Heights are from the rim of the reservoir's neck.
- Closes the neck of a vented coolant reservoir. Users open it by hand, in three to five turns.
- Neck: 48 mm male thread of 3 mm pitch, running 12 mm down from the rim. The neck's bore is 42 mm.
- Seal: a flat EPDM ring, 48.4 × 38 × 2 mm, that works at 1.7 mm thick on the rim.
- Below the cap, a strainer's grip 22 mm wide stands up to +6 mm. The cap must stop it from rising by more than 4 mm.
- A 1.5 mm breather in the neck, centred at −14 mm, stays open.
- The neck stands in a well, 101 mm across at its floor. The cabinet's top is at +13 mm, and nothing may stand above it.
- Half water, half ethylene glycol, −5 to 50 °C, with shutdown before 70 °C.
- 2,000 a year.

Opening by hand inside a well decides the outside. Eight lugs bring the cap to 73 mm, which leaves about 14 mm for fingers.

The 48 × 3 mm thread engages over 12 mm, or four turns. Its sleeve ends 13.3 mm below the rim, level with the breather's upper edge. A flat seat above the thread presses the seal onto the rim.

The top is domed because of the strainer. A flat underside at the height of the dome's edge would be 4.2 mm above the rim and hit the 6 mm grip. Under the dome there is 8.7 mm, so the strainer can rise by less than 2.7 mm. The dome's top is at 10.7 mm, below the cabinet's top. Two small beads run round it.

It is injection moulded in PP, which glycol does not attack. The 2 mm outer skirt and hollow lugs stand clear of the 3 mm thread sleeve, as one solid wall would be over 7 mm thick and sink. The thread's core unscrews while the lugs keep the cap from turning.

CAD program (build123d, mm):

```python
"""Cap."""

from math import radians, tan
from build123d import *

DRAFT = 1
NECK_D = 48
CAP_D, CAP_LUGS_D, CAP_LUGS, CAP_DOME_D, CAP_SKIRT, CAP_TOP = 63, 72, 8, 51, 15, 9
CUT = Mode.SUBTRACT


def floor(z):
    return Plane.XY.offset(z)


def rounds(plane, points, d, depth, mode=Mode.ADD, taper=0):
    """Round bosses or holes from a plane."""
    pin = revolved([(0, 0), (d / 2, 0), (d / 2 - abs(depth) * tan(radians(taper)), depth), (0, depth)])
    add([plane.location * Pos(at) * pin for at in points], mode=mode)


def pad(plane, at, size, depth, mode=Mode.ADD, radius=0, taper=0):
    """A rectangular pad or window from a plane."""
    with BuildPart(mode=Mode.PRIVATE) as block:
        with BuildSketch():
            RectangleRounded(*size, radius) if radius else Rectangle(*size)
        extrude(amount=depth)
        if taper:
            draft(block.faces().filter_by(Axis.Z, reverse=True), Plane.XY, taper if depth > 0 else -taper)
    add(plane.location * Pos(at) * block.part, mode=mode)


def turned(outline, place=Location(), mode=Mode.ADD):
    """An outline of (radius, z), revolved."""
    with BuildPart(mode=Mode.PRIVATE) as body:
        with BuildSketch(Plane.XZ):
            Polygon(*outline, align=None)
        revolve(axis=Axis.Z)
    add(place * body.part, mode=mode)


def revolved(outline):
    with BuildPart() as piece:
        turned(outline)
    return piece.part


def cap_outside(inset=0):
    """The cap as a solid, about the seat of its seal; with an inset, its hollow."""
    r, dome = CAP_D / 2 - inset, CAP_DOME_D / 2
    with BuildPart() as lug:
        pad(floor(-CAP_SKIRT), (0, 0), (10.6, 12 - 2 * inset), 22, radius=3 - inset, taper=DRAFT)
    with BuildPart() as solid:
        rounds(floor(-CAP_SKIRT), [(0, 0)], 2 * r + 0.6, 30, taper=DRAFT)
        with PolarLocations(CAP_LUGS_D / 2 - inset - 5, CAP_LUGS):
            add(lug.part)
        with BuildSketch(Plane.XZ):
            with BuildLine():
                Polyline((0, CAP_TOP - inset), (0, -CAP_SKIRT), (38, -CAP_SKIRT), (38, 0.5 - inset), (30, 4.5 - inset), (dome, 4.5 - inset))
                TangentArc((0, CAP_TOP - inset), (dome, 4.5 - inset), tangent=(1, 0))
            make_face()
        revolve(axis=Axis.Z, mode=Mode.INTERSECT)
        if not inset:
            for radius in (dome + 1.2, dome + 3.4):  # two beads round the dome
                turned([(radius - 0.8, 4.5), (radius + 0.8, 4.5), (radius + 0.4, 5.1), (radius - 0.4, 5.1)])
    return solid.part


outside, hollow, r = cap_outside(), cap_outside(2), NECK_D / 2
with BuildPart() as cap:
    add(outside)
    add(hollow, mode=CUT)
    turned([(r, -CAP_SKIRT), (r + 3, -CAP_SKIRT), (r + 3.2, 3.5), (r - 2.7, 4.5), (r - 2.6, 0), (r, 0)])  # thread and seat

result = cap.part
```
